- Turns a diver's half turn into 4 mm of travel of a lock block, through the wall of an underwater adapter.
- Datum: outer wall face, z = 0, outward positive, and the spindle's axis.
- Wall bore 8 mm. The block's cross slot, 3.65 x 8.2 mm, lies from −12.6 to −9.95.
- Thrust washer on the face: 11 mm across, 0.5 thick.
- Cover: room to z = 2.2, radius 7.4, with a stop track 3.6 mm wide at radius 8; 9.5 mm hole from 2.2 to 3.2.
- A latch nose, 7.2 mm wide, reaches to 6.0 mm from the axis at z = 0.9 to 2.2 and must bar turning.
- Lever: 5.2 mm fork, 2 mm pin at z = 5.9. Its 3.5 mm ball, sprung with 12 N, must hold it folded and upright.
- 0.5 N·m against the stops; 15 bar; salt water.
- 600 a year.

An eccentric 2 mm off the axis gives the 4 mm, and at the top it sits at dead centre, so the block cannot drive it back. Its 3.5 mm pin reaches 3.75 mm from the axis, inside the 7.9 mm journal, so the spindle slides in from outside in one piece.

Sea water and sliding seals call for stainless 316. Two O-rings of 1.5 mm cord lie in 5.4 mm grooves, squeezed 13%. Water pushes inward with 1.5 × 50.3 = 75 N, which a 1.5 mm thick disc passes to the washer.

The same disc has a notch for the latch and an ear for the end stops. At 0.5 N·m the ear takes 500 / 8 = 62 N, or 62 / (3.2 × 1.5) = 13 MPa in shear.

On top is a 5 mm square tongue for the lever's fork. Dimples in its top and one side hold the ball, and 1 mm rounded edges let it ride from one to the other.

The model, in CadQuery:

```python
"""Spindle."""

from math import radians, sqrt, tan
import cadquery as cq

groove_w = 2                                                                           # for 1.5 mm cord
housing_t = 8.5
floor_z = 3.2
journal_d = 7.9
journal_l = 9.4
journal_bevel = 0.15
spindle_groove_d = 5.4
spindle_seal_z = (-3, -6.5)
washer_t = 0.5
disc_r = 7.2
disc_t = 1.5
ear_r = 8
ear_d = 3.2
ear_root = 1.6
collar_d, tongue, tongue_round, throw, crank_d, crank_l = 9, 5, 1, 2, 3.5, 2.9
lever_t = 5.2
eye_d = 2.1
dimple_d = 2.4
dimple_l = 0.2
button_x = -15
button_flange_d = 7.2
nose_l = 5.4
pin_z = housing_t - lever_t / 2
tongue_top = pin_z + tongue / 2
pocket_d = button_flange_d + 0.5


def section(*corners):
    """The half section of a round piece."""
    return cq.Workplane("XZ").polyline(corners).close()


def disc_outline():
    """The spindle's disc, with its stop ear and the notch for the button."""
    # centre of the round at the ear's root, and where it meets the disc and the ear
    to_disc, to_ear = disc_r + ear_root, ear_d / 2 + ear_root
    root_y = (to_disc**2 - to_ear**2 + ear_r**2) / (2 * ear_r)
    root_x = sqrt(to_disc**2 - root_y**2)
    disc_x, disc_y = root_x * disc_r / to_disc, root_y * disc_r / to_disc
    ear_x = root_x * ear_d / 2 / to_ear
    ear_y = ear_r + (root_y - ear_r) * ear_d / 2 / to_ear
    rim = (
        cq.Workplane("XY")
        .moveTo(-disc_x, disc_y)
        .threePointArc((0, -disc_r), (disc_x, disc_y))
        .tangentArcPoint((ear_x, ear_y), relative=False)
        .tangentArcPoint((-ear_x, ear_y), relative=False)
        .tangentArcPoint((-disc_x, disc_y), relative=False)
        .close()
    )
    return (
        cq.Sketch()
        .face(rim.val())
        .push([(button_x + nose_l / 2, 0)])
        .slot(nose_l, pocket_d, mode="s")
    )


grooves = [corner for z in sorted(spindle_seal_z) for corner in (
    (journal_d / 2, z - groove_w / 2), (spindle_groove_d / 2, z - groove_w / 2),
    (spindle_groove_d / 2, z + groove_w / 2), (journal_d / 2, z + groove_w / 2))]

dimple = section(
    (0, 0), (dimple_d / 2, 0), (dimple_d / 2, -dimple_l),
    (0, -dimple_l - dimple_d / 2 * tan(radians(31))),
).revolve(360, (0, 0), (0, 1))

spindle = section(
    (0, -journal_l), (journal_d / 2 - journal_bevel, -journal_l),
    (journal_d / 2, -journal_l + journal_bevel), *grooves, (journal_d / 2, washer_t),
    (collar_d / 2, washer_t), (collar_d / 2, floor_z), (0, floor_z),
).revolve(360, (0, 0), (0, 1))

disc = cq.Workplane("XY", origin=(0, 0, washer_t)).placeSketch(disc_outline()).extrude(disc_t)
crank = cq.Workplane("XY", origin=(0, throw, -journal_l)).circle(crank_d / 2).extrude(-crank_l)
tongue_block = (
    cq.Workplane("XY", origin=(0, 0, floor_z))
    .rect(tongue, tongue)
    .extrude(tongue_top - floor_z)
    .faces(">Z")
    .edges()
    .fillet(tongue_round)
)
eye = cq.Workplane("XZ", origin=(0, 0, pin_z)).circle(eye_d / 2).extrude(tongue, both=True)

spindle = spindle.union(disc).union(crank).union(tongue_block).cut(eye)

# dimples for the lever's ball, upright and folded
spindle = spindle.cut(dimple.translate((0, 0, tongue_top))).cut(
    dimple.rotate((0, 0, 0), (0, 1, 0), 90).translate((tongue / 2, 0, pin_z))
)

result = spindle
```
